- Closes the right side of a narrow upright guard over the leads of a seam heater. Datum: the guard's front face and lower edge.
- The guard's front is 1.5 mm sheet. It widens evenly from 35 mm at the bottom to 53 mm at the top, so this side leans outwards by 2°.
- The block above the guard has its underside 260 mm up. The guard's own top, 3 mm thick, is welded in between its sides and screwed up against that block.
- The heater leads turn off to the right at the back. They go through a 20 mm hole in the wall beside the guard, centred 120 mm behind the front and 178 mm up.
- It meets splashes and the odd knock from a hand, and carries no load.
- 30 a year.

Because the whole side leans, it can stay a plain rectangle: the taper lies in how it stands, not in its outline. It is laser-cut from DC01 sheet, 1.5 mm thick like the front, so the two weld together without one burning through first.

It starts behind the front sheet and runs 98.5 mm back, to 100 mm behind the guard's face. The hole for the leads begins at 110 mm, so the leads can turn off behind its rear edge without a cut-out or a bush. The height is 259.5 mm, just under the 260 available, so that the guard seats on its own top and not on this edge.

The model, in OpenSCAD:

```openscad
// Guard side. x points forward, and the guard's front face lies at x = 170; y runs up from the lower edge; the outside lies at z = 0.

$fn = 96;

SEAM_Z = 1092;
GUARD_Z = 832;
GUARD_X = [70, 170];
GUARD_T = 1.5;

GUARD_H = SEAM_Z - GUARD_Z;

translate([GUARD_X[0], 0, 0])
    cube([GUARD_X[1] - GUARD_T - GUARD_X[0], GUARD_H - 0.5, GUARD_T]);
```
